Two of these hold a small servo motor together: front flange, frame and rear bracket in one clamp. That makes 40,000 a year.

Measure from the motor's mounting face. The flange has an M2.5 thread from 0 to 6.5 mm, open at the face, and nothing may stand out there. The frame's hole is 3.0 mm wide, from 6.5 to 62. The bracket's is 2.7 mm, with the head's seat at 66. An O-ring of 1 mm cord seals on the bolt between 62 and 63.3, so the surface there must be smooth and 2.5 mm in diameter.

Room for the head is 4.8 mm across and 2.8 mm high, and the key comes from behind. Each bolt must clamp with 600 N and keep doing so at 90 °C.

The clamp is 66 mm deep, more than stock M2.5 screws reach, so the bolt is headed from 23MnB4 wire, thread rolled and hardened to class 8.8. At 600 N the thread's 3.4 mm² carries 177 MPa. At 90 °C the aluminium has outgrown the steel and raises this to roughly 400 MPa, still below what that class bears.

It is 65 mm long under the head. Its tip stops 1 mm short of the mounting face, and 5.5 mm of thread engages in the flange, over twice the diameter. Only the last 8 mm are threaded, so the O-ring near the head sits on plain shank.

The head is a 4.5 mm cylinder, 2.5 mm high, which fits the room. A hexagon socket of 2 mm, 1.3 mm deep, takes the key from behind, where no spanner could get round the head.

The part in FreeCAD (millimetres):

```python
"""Tie bolt. z = 0 is the underside of the head, 66 mm from the motor's mounting face; the shank runs down toward that face."""

import math

import FreeCAD as App
import Part
from FreeCAD import Vector

M2_5 = 2.5
TIE_L = 65.0
TIE_HEAD_D = 4.5
TIE_HEAD_H = 2.5
TIE_KEY = 2.0
TIE_SOCKET = 1.3

head = Part.makeCylinder(TIE_HEAD_D / 2, TIE_HEAD_H)
shank = Part.makeCylinder(M2_5 / 2, TIE_L, Vector(0, 0, -TIE_L))

# hexagon socket, TIE_KEY across the flats, with a corner on +x
corner_r = TIE_KEY / 2 / math.cos(math.pi / 6)
corners = [
    Vector(
        corner_r * math.cos(math.radians(60 * i)),
        corner_r * math.sin(math.radians(60 * i)),
        TIE_HEAD_H,
    )
    for i in range(6)
]
hexagon = Part.Face(Part.makePolygon(corners + corners[:1]))
socket = hexagon.extrude(Vector(0, 0, -TIE_SOCKET))

bolt = head.fuse(shank).removeSplitter().cut(socket)

result = bolt
Part.show(result)
```
